A drilling head has a belt housing that is open underneath. This part closes it against chips and coolant, and comes off for belt tensioning and greasing.

- Datum: spindle axis x = y = 0; the housing's rim is z = 0, with z into the housing.
- It sits in a rebate 5 mm deep. The rebate's edge runs 3 mm inside the polygon (-68, -60), (-43, -88), (45, -88), (63, -71), (239, -71), (255, -55), (255, 55), (239, 71), (-50, 71), (-68, 53), with 8 mm corner radii.
- M5 tapped holes in the rebate's floor: (-55.5, ±35), (88, ±58.5), (242.5, ±22).
- At each end of the rim, at y = 0, a notch 7.5 mm deep reaches 2.2 mm behind the lid's edge, so that a blade can lift the lid out.
- Nothing may stand out beyond the rim. Inside, a grease nipple begins at z = 20.
- No working load; it is handled with tools.
- 1,500 a year.

The lid is flat and carries no load, so I cut it by laser from S235 plate and paint it. A cast or pressed lid would need a tool and gain nothing here.

Plate of 4.76 mm fills the 5 mm rebate and stays 0.24 mm inside the rim. The outline follows the rebate with 0.3 mm play all round and the same 8 mm corners, so the lid drops in without fitting.

Nothing may stand out, so the six M5 screws are countersunk. The 5.5 mm holes open to 11.2 mm at 90 degrees. Each countersink is 2.85 mm deep and leaves 1.9 mm of plate under the head's cone. In 3 mm sheet almost nothing would be left there.

The model, in FreeCAD:

```python
"""Lid. Its outer face is on z = 0 here; fitted, that face lies 0.24 mm inside the housing's rim."""

import FreeCAD as App
import Part
from FreeCAD import Vector

CLEARANCE = {2: 2.4, 4: 4.5, 5: 5.5, 6: 6.6, 8: 9, 10: 11}  # holes for screws, by thread
HOUSING_PLAN = [(-68, -60), (-43, -88), (45, -88), (63, -71), (239, -71), (255, -55), (255, 55), (239, 71), (-50, 71), (-68, 53)]
LID_T = 4.76
LID_RIM = 3
LID_PLAY = 0.3
LID_R = 8
LID_SCREWS = [(-55.5, -35, 180), (-55.5, 35, 180), (88, -58.5, -90), (88, 58.5, 90), (242.5, -22, 0), (242.5, 22, 0)]  # x, y, way to the wall


def inset(points, distance):
    """The polygon moved to its left: inward, if it runs anticlockwise."""
    points = [Vector(x, y, 0) for x, y in points]
    moved = []
    for k, p in enumerate(points):
        before = (p - points[k - 1]).normalize()
        after = (points[(k + 1) % len(points)] - p).normalize()
        first, last = Vector(-before.y, before.x, 0), Vector(-after.y, after.x, 0)
        moved.append(p + (first + last) * (distance / (1 + first.dot(last))))
    return moved


def lid_outline(play):
    points = inset(HOUSING_PLAN, LID_RIM + play)
    return Part.Face(Part.makePolygon(points + points[:1]))


COUNTERSUNK = {5: 11.2}

lid = lid_outline(LID_PLAY).extrude(Vector(0, 0, LID_T))
corners = [e for e in lid.Edges if abs(e.CenterOfMass.z - LID_T / 2) < 0.01]
lid = lid.makeFillet(LID_R, corners)

hole_r = CLEARANCE[5] / 2
sink_r = COUNTERSUNK[5] / 2
for x, y, _ in LID_SCREWS:
    lid = lid.cut(Part.makeCylinder(hole_r, LID_T + 1, Vector(x, y, 0)))
    # 90 degree countersink, open at the outer face
    lid = lid.cut(Part.makeCone(sink_r, hole_r, sink_r - hole_r, Vector(x, y, 0)))

result = lid
Part.show(result)
```
